A 110 kg spray drone stands on a leg structure on each side. Design one side; 200 are needed a year.

Origin on the ground under the drone's centre; x outward, y along the drone, z up.

- Two sockets under the frame at x = 171, y = ±272 take a vertical 28 mm round end, from z = 412 up to a stop at 444. An M5 bolt crosses each along y at z = 432.
- Rubber sleeves with a 28 mm bore and a 48 mm outside rest on the ground at x = 276, y = ±280. They are 88 mm long and lie along y.
- Clamps for 28 mm round tube sit at (264, ±173, 62), (223, 379, 206) and (225, −383, 199).
- A hard landing puts 810 N upward on each foot.
- Wet grass, grit and detergent.

Sockets, sleeves and clamps all grip 28 mm round, so a single bent tube can form both legs and the part that links them, with no joint to work loose.

From each socket the tube leans outward and away from the middle to a knee at about (234, ±402, 165). It turns down to the ground, runs level through the sleeve, and rises again to an arch 118 mm up between the feet.

With a 2 mm wall the section modulus is 992 mm³. The foot lies 129 mm from the knee in plan. Taking one leg alone, 810 × 129 / 992 = 105 MPa, about half the yield of 6063-T6.

All ten bends share a 62 mm centreline radius, 2.2 diameters, so one bending tool makes them. The tube is bent in the T4 temper, solution-treated but not yet hardened in the oven, and aged to T6 afterwards, which brings it to full strength. Annealed tube won't do: ageing alone leaves its yield at about 50 MPa, under half of what a hard landing asks. The 5.5 mm bolt holes are drilled after bending, in a jig, and the tube is then anodised all over.

CAD program (build123d, mm):

```python
"""Landing tube."""

import math
from build123d import *

CROSS_Y = 272
LEG_D, LEG_WALL, LEG_LEAN = 28, 2, 13.5
LEG_BEND = 62  # the tightest bend that the aluminium tube bears
LEG_X = 171
LEG_TOP = 444
LEG_BOLT_Z = 432
HIP_Z, KNEE_Y, KNEE_Z, TOE_Y, HEEL_Y, ARCH_Y, ARCH_Z = 394, 402, 165, 389, 205, 125, 118
FOOT_X = 276
FOOT_D = 48
CLEAR = {3: 3.4, 4: 4.5, 5: 5.5, 6: 6.6, 8: 9}
Y = Vector(0, 1, 0)
Z = Vector(0, 0, 1)
ADD = Mode.ADD
CUT = Mode.SUBTRACT
SIDES = (1, -1)
LEAN = math.tan(math.radians(LEG_LEAN))
HIP = Vector(LEG_X, -CROSS_Y, HIP_Z)
KNEE = Vector(LEG_X + LEAN * math.hypot(KNEE_Y - CROSS_Y, HIP_Z - KNEE_Z), -KNEE_Y, KNEE_Z)
HEEL = Vector(FOOT_X, -HEEL_Y, FOOT_D / 2)
ARCH = Vector(FOOT_X - LEAN * math.hypot(HEEL_Y - ARCH_Y, ARCH_Z - FOOT_D / 2), -ARCH_Y, ARCH_Z)
HALF_LEG = [Vector(LEG_X, -CROSS_Y, LEG_TOP), HIP, KNEE, Vector(FOOT_X, -TOE_Y, FOOT_D / 2), HEEL, ARCH]
LEG_PATH = HALF_LEG + [Vector(p.X, -p.Y, p.Z) for p in HALF_LEG[::-1]]


def boss(points, way, d, length, mode=ADD):
    with Locations(*[Plane(p, z_dir=way) for p in points]):
        Cylinder(d / 2, length, align=(Align.CENTER, Align.CENTER, Align.MIN), mode=mode)


def drill(points, way, d, depth):
    boss(points, way, d, depth, CUT)


with BuildPart() as part:
    with BuildLine() as path:
        FilletPolyline(*LEG_PATH, radius=LEG_BEND)
    with BuildSketch(Plane(LEG_PATH[0], z_dir=-Z)):
        Circle(LEG_D / 2)
        Circle(LEG_D / 2 - LEG_WALL, mode=CUT)
    sweep(path=path.line)
    drill([(LEG_X, s * CROSS_Y - LEG_D / 2, LEG_BOLT_Z) for s in SIDES], Y, CLEAR[5], LEG_D)

result = part.part
```
